Two side covers on a robot's forearm must keep out dust and splashes. Each needs a seal against a cast rim; that makes 2,000 seals a year.

- Rim and cover share one outline: a 49 mm radius about the wrist axis, running back 98 mm high to a square end 244 mm behind it. The cover's corners there are 3 mm; the rim's have only a 0.5 mm chamfer.
- The bay inside follows that outline 10.5 mm in, with 8.5 mm corners.
- Five screws pass in Ø6 metal sleeves: 42.5 mm ahead of the axis on the centreline, and 88 and 237.5 mm behind it at ±42.5 mm.
- The sleeves hold the cover 1.3 mm off the rim.
- The cover is a hollow shell. It bears on the seal with a 2.5 mm wall along its outer edge, and with a Ø14.5 boss round each screw.
- The plastic cover must not bow between screws, which are up to 150 mm apart.
- One shape must serve both sides.

With screws 150 mm apart, a hard gasket would bow the cover and leak between them. Closed-cell foam seals under light pressure. It is cut on a steel-rule die, a cheap tool that makes the whole outline in one stroke.

The sheet is 2 mm thick. Between the rim and the cover's wall, in the 1.3 mm gap, it is squeezed by 35%, and the sleeves stop the screws from crushing it further.

The band follows the rim, 10.5 mm wide. The sleeve centres lie 6.5 mm from the outer edge, which leaves 3.5 mm of foam outside each hole to seal. Inside the three front holes a plain band would be only 1 mm wide and would tear, so the inner edge swells there to keep 4 mm of foam; the last 3 mm hangs over the bay and does not seal. At the two rear holes the bay's rounded corners leave 6 mm without a swell. The Ø6 holes fit the sleeves and hold the gasket in place during assembly. The shape is symmetrical about its long axis, so it turns over to fit the other side.

The model, in CadQuery:

```python
"""Forearm gasket."""

import cadquery as cq

GASKET = 2
LIMITER = {3: (3.2, 5, 7), 4: (4.3, 6, 8)}

FORK_REAR = -244
FORK_FLOOR = -88
FORK_HEIGHT = 98
CHEEK_RIM = 10.5
BAY_CORNER = 8.5
SCREW_INSET = 6.5
SCREW_Z = FORK_HEIGHT / 2 - SCREW_INSET
SIDE_SPOTS = [(SCREW_Z, 0), (FORK_FLOOR, SCREW_Z), (FORK_FLOOR, -SCREW_Z), (FORK_REAR + SCREW_INSET, SCREW_Z), (FORK_REAR + SCREW_INSET, -SCREW_Z)]
SIDE_COVER_CORNER = 3


def side_plate(inset, corner, thickness):
    """The rim's outline seen from the side, moved in by the inset, with the wrist axis at the origin."""
    r = FORK_HEIGHT / 2 - inset
    rear = FORK_REAR + inset
    return (
        cq.Workplane("XY")
        .moveTo(0, -r)
        .threePointArc((r, 0), (0, r))
        .lineTo(rear, r)
        .lineTo(rear, -r)
        .close()
        .extrude(thickness)
        .edges("|Z and <X")
        .fillet(corner)
    )


spots = SIDE_SPOTS
screw = 4

bosses = cq.Workplane("XY").pushPoints(spots).circle(LIMITER[screw][1] / 2 + 4).extrude(GASKET)
opening = side_plate(CHEEK_RIM, BAY_CORNER, GASKET).cut(bosses)

result = (
    side_plate(0, SIDE_COVER_CORNER, GASKET)
    .cut(opening)
    .faces(">Z")
    .workplane(origin=(0, 0, GASKET))
    .pushPoints(spots)
    .hole(LIMITER[screw][1])
)
```
